- Connects the hose to a pool cleaner's suction pipe and lets it turn endlessly.
- Datum: the end face of the pipe's bell; positive toward the hose.
- Bell: 22 deep, bore 42.0 at the bottom and 42.4 near the mouth.
- On the end face lies a thrust washer, 1 thick and 45.2 across.
- A screwed collar keeps the part in. Its lip starts at +4 and ends at +6.5, bore 42.6. Its thread, 46.4 across the crests, has to pass over the part.
- Hose cuff: standard 38 mm, slightly tapered, pushed in by hand.
- Loads: 150 N hose pull when the cleaner is hauled out full of water; 100 N sideways by hand.
- The pipe below has a 33.6 bore, which should not be narrowed.
- Runs wet, with grit and chlorine and no grease. 30,000 a year.

With no grease allowed, the part is its own bearing: acetal, which slides well in water. The journal follows the bell's slight taper with 0.2 clearance a side, so fine grit can wash through.

A flange 45.2 across and 2.5 thick runs between washer and lip with 0.5 end play, and still passes the collar's thread. Under a 150 N pull it bears on 179 mm² of lip, 0.8 MPa.

The cuff goes 26 deep, to a step that leaves the full 33.6 bore. Two rings in the socket narrow it to 37.2. They slope toward the mouth and are steep behind, so the cuff pushes in more easily than it pulls out. I expect them to hold about 200 N, which needs a test.

The injection mould parts at the flange's rim, so no seam crosses the journal or thrust faces.

The model, in CadQuery:

```python
"""Swivel. Turns loosely in the pipe's bell; its flange runs between the thrust washer and the collar's lip.

Z = 0 is its lower end, 20 below the bell's end face, and Z points toward the hose.
Places along the pipe (u) are counted from further down; there the bell's end face is at 408."""

from math import radians, tan
import cadquery as cq

WALL = 2.5
PLAY, FIT, LEAD = 0.3, 0.1, 0.5  # loose and close clearance a side, and lead-in chamfers
NECK_U = 228
CORE_DRAFT = 0.55
PIPE_D0, PIPE_D1, PIPE_WALL = 41, 38, 2.2
BELL_U = 381
BELL_END = 408
BELL_BORE = 42
SWIVEL_U, SWIVEL_END, CUFF_D, CUFF_STOP = 388, 416, 38, 2  # the socket takes a standard 38 mm (1 1/2 inch) pool hose cuff
CUFF_BARBS, CUFF_BITE, CUFF_RAMP = (402, 409), 0.4, 3  # two rings bite the cuff: about 100 N push it in, and it holds about 200 N
THRUST_D, WASHER_T, SWIVEL_PLAY = 45.2, 1, 0.4  # the flange passes the collar's thread


def lean(depth, angle):
    return depth * tan(radians(angle))


def half_section(points, start=0):
    """The section of a round piece, from radii and heights; start is the height of its own origin."""
    return cq.Workplane("XZ").polyline([(r, z - start) for r, z in points]).close()


def pipe_r(u):
    return (PIPE_D0 + (PIPE_D1 - PIPE_D0) * (u - NECK_U) / (BELL_U - NECK_U)) / 2


def pipe_bore(u):
    return pipe_r(u) - PIPE_WALL


journal, cuff, flange, throat = (BELL_BORE - SWIVEL_PLAY) / 2, CUFF_D / 2, BELL_END + WASHER_T, pipe_bore(BELL_U)
widest, stop = journal + lean(flange - SWIVEL_U, CORE_DRAFT), SWIVEL_U + CUFF_STOP
thrust = [(widest, flange), (THRUST_D / 2, flange), (THRUST_D / 2, flange + WALL), (widest, flange + WALL)]
outside = [(journal - LEAD, SWIVEL_U), (journal, SWIVEL_U + LEAD), *thrust, (widest - FIT, SWIVEL_END)]
barbs = [point for u in reversed(CUFF_BARBS) for point in ((cuff + FIT, u + CUFF_RAMP), (cuff - CUFF_BITE, u), (cuff, u - PLAY))]
inside = [(cuff + LEAD, SWIVEL_END), (cuff + 2 * FIT, SWIVEL_END - LEAD), *barbs, (cuff - 2 * FIT, stop), (throat, stop), (throat, SWIVEL_U)]
swivel = half_section([*outside, *inside], SWIVEL_U).revolve(360, (0, 0, 0), (0, 1, 0))

result = swivel
```
